Between a pack of taped live bars, 152 mm high, and the earthed metal beside it, this part gives the solid insulation, at least 4 mm in total including the 1 mm already on each bar. It lies in a gap 162 mm high between two steel channels and may run 1,158 mm each way from mid-length, up to the end guards. Clamp bolts press on it with 50 kN per metre of length, mostly near the bars' edges; a short circuit adds up to 46 kN per metre, a fire lasts two hours, and 2,000 are used a year.

The insulation has to stay in place and keep its thickness under pressure while hot, which rules out plastics and soft felt. Rigid mica board does both.

I take 4 mm, so that with the tape there is 5 mm between live copper and earth, 1 mm more than asked. Spread over the bars' 150 mm, the clamp load averages 50 / 150 = 0.33 MPa, though it is higher near the edges.

The strip is 161 mm high and stands 4.5 mm past the live pack above and below, which lengthens the path round its edges. It is 2,315 mm long and stops just short of the guards. There are no holes, since any hole would be a path to earth. A plain strip cut from bought board needs no tooling.

CAD program (FreeCAD, mm):

```python
"""Side mica, drawn lying flat about its middle: its height in place runs along Y, its thickness along Z."""

import FreeCAD as App
import Part
from FreeCAD import Vector

LENGTH = 2600  # over the bar ends
PLAY = 1  # where a cut piece lies between bends
BAR_H = 150
WRAP_T = 1  # ten layers of mica tape
SIDE_MICA_T, EDGE_MICA_T = 4, 3
PAD_ROOM = 2
CORE_H = BAR_H + 2 * (WRAP_T + EDGE_MICA_T + PAD_ROOM)
GUARD_L = 142
GUARD_X = LENGTH / 2 - GUARD_L
CORE_L = 2 * GUARD_X - PLAY
length = CORE_L
width = CORE_H - PLAY
height = SIDE_MICA_T

board = Part.makeBox(length, width, height, Vector(-length / 2, -width / 2, -height / 2))

result = board
Part.show(result)
```
